Below a camera lens in a dark chamber, this part brings any of five views into line: a clear one and up to four filters. It turns on a vertical shaft 50 mm from the lens's axis, in equal steps. The lens is 54 mm across and ends 5 mm above the part's upper face, which is the datum. Filters come in rings with an M52 x 0.75 thread 3 mm long and a 54 mm rim, and are changed from below. A hub on the upper face has a 28 mm flange, a 9.9 mm spigot 3 mm long and three M3 threads on a 21 mm circle. A Hall sensor 2.2 mm above the face, 68 mm from the shaft, looks for a magnet 4 mm across and 2 thick. There is free room to 120 mm from the shaft. Reflections spoil pictures. 300 a year.

Five fine threads must all come to the same place under the lens, so the wheel is one 5 mm plate of 6061, milled, filter threads included. Black anodising keeps reflections down.

The threaded holes lie on the 50 mm radius given by the lens, 72 degrees apart. Their centres are 2 x 50 x sin 36° = 58.8 mm apart. That leaves 6.8 mm of plate between holes and 4.8 mm between filter rims. On a radius below 46 mm the rims would touch. An outside diameter of 160 mm leaves 4 mm beyond each hole.

The 5 mm thickness takes the whole 3 mm filter thread. An empty place serves as the clear view.

The hub's spigot centres in a 10 mm bore, and three 3.4 mm holes pass its screws from below. The magnet sits flush in a seat 4.1 mm wide and 2 mm deep, 68 mm out and between two filters, so nothing rubs on the sensor.

The model, in build123d:

```python
"""Filter wheel. z = 0 is its lower face; the upper face, the brief's datum, is at z = 5."""

from math import cos, radians, sin
from build123d import *

M3_CLEAR = 3.4
WHEEL_D = 160
WHEEL_T = 5
FILTER_R = 50
PLACES = 5
FILTER_D = 52
SEATS = [(FILTER_R * sin(radians(360 / PLACES * i)), -FILTER_R * cos(radians(360 / PLACES * i))) for i in range(PLACES)]
HOME_R = 68
MAGNET_T = 2
MAGNET_SEAT = 4.1
MAGNET = (0, HOME_R)
SPIGOT_D = 10
HUB_SCREWS = [(10.5 * cos(radians(a)), 10.5 * sin(radians(a))) for a in (60, 180, 300)]
UP = (0, 0, 1)
DOWN = (0, 0, -1)
CUT = Mode.SUBTRACT


def at(point, way=UP):
    return Plane(point, z_dir=way).location


def rods(d, length, points=((0, 0, 0),), way=UP, mode=Mode.ADD):
    with Locations(*[at(p, way) for p in points]):
        Cylinder(d / 2, length, align=(Align.CENTER, Align.CENTER, Align.MIN), mode=mode)


with BuildPart() as p:
    rods(WHEEL_D, WHEEL_T)
    rods(FILTER_D, WHEEL_T, [(*q, 0) for q in SEATS], mode=CUT)  # M52 x 0.75: filters screw in from below
    rods(SPIGOT_D, WHEEL_T, mode=CUT)
    rods(M3_CLEAR, WHEEL_T, [(*q, 0) for q in HUB_SCREWS], mode=CUT)
    rods(MAGNET_SEAT, MAGNET_T, [(*MAGNET, WHEEL_T)], DOWN, CUT)

result = p.part
```
